Two batteries of 13 kg, each 306 × 168 × 211 mm, stand side by side in the tail of a greenhouse robot and must be carried between a steel bulkhead and the tail plate, whose facing surfaces are 408 mm apart. From the bulkhead, the batteries' middle lies at 164 mm; they stand 163.5 mm above the floor, and a cross beam's top at 160.5 mm limits what may hang below them. The chassis sides leave 694 mm of width. Two stops of 280 × 30 × 3 mm, made apart, are welded across the tray's floor, 1.5 mm clear of the batteries' ends, and a bar over the batteries holds them down. On the chassis's top, 368 mm from the bulkhead, stands a scanner; its two screws, 22 mm to each side of the middle, go in from below, and a key must reach them through the tray's floor. The robot crosses steps of 16 mm; 20 trays are needed a year.

Between the batteries' underside and the beam there is room for 3 mm, which sets the sheet: S235, cut by laser, with two bends.

The channel spans the full 408 mm and is welded at both ends. It is 348 mm wide inside, so the pair of batteries (336 mm) drops in with 6 mm to spare on each side. The sides stand 45 mm above the floor of the tray. They keep the batteries from sliding sideways and give the stiffness: 255 N over 408 mm makes 13 N m, which on a section of about 4,100 mm³ is 3 MPa. Even several times that, over a step, is little for this steel.

Near the tail plate, beyond the batteries, the floor has an opening of 50 × 120 mm with 10 mm corners, for the key to the scanner's screws. A safety scanner stands 2.5 mm below this opening and shuts the key out; it must come off first, by its own two screws from below. The tray is powder-coated with the chassis.

The model, in CadQuery:

```python
"""Battery tray. x runs from the robot's middle toward its tail, with the bulkhead's face at 589; z = 0 is the top of the tray's floor, 163.5 above the ground."""

import cadquery as cq

HULL_X = 1000
HULL_T = 3
BULKHEAD_T = 3
BATTERY_WALL = 586
SCANNER_X = 957
BATTERY = (306, 168, 211)
BATTERY_Y = 84

half = BATTERY_Y + BATTERY[1] / 2 + 3 * HULL_T
length = HULL_X - HULL_T - BATTERY_WALL - BULKHEAD_T
front = BATTERY_WALL + BULKHEAD_T

inside = (
    cq.Workplane("XY", origin=(front, 0, 0))
    .box(length, 2 * (half - HULL_T), 45, centered=(False, True, False))
    .edges("|X and <Z")
    .fillet(HULL_T)
)
opening = (
    cq.Workplane("XY", origin=(SCANNER_X - 5, 0, -HULL_T))
    .box(50, 120, HULL_T, centered=(True, True, False))
    .edges("|Z")
    .fillet(10)
)
tray = (
    cq.Workplane("XY", origin=(front, 0, -HULL_T))
    .box(length, 2 * half, 45 + HULL_T, centered=(False, True, False))
    .edges("|X and <Z")
    .fillet(2 * HULL_T)
    .cut(inside)
    .cut(opening)
)

result = tray
```
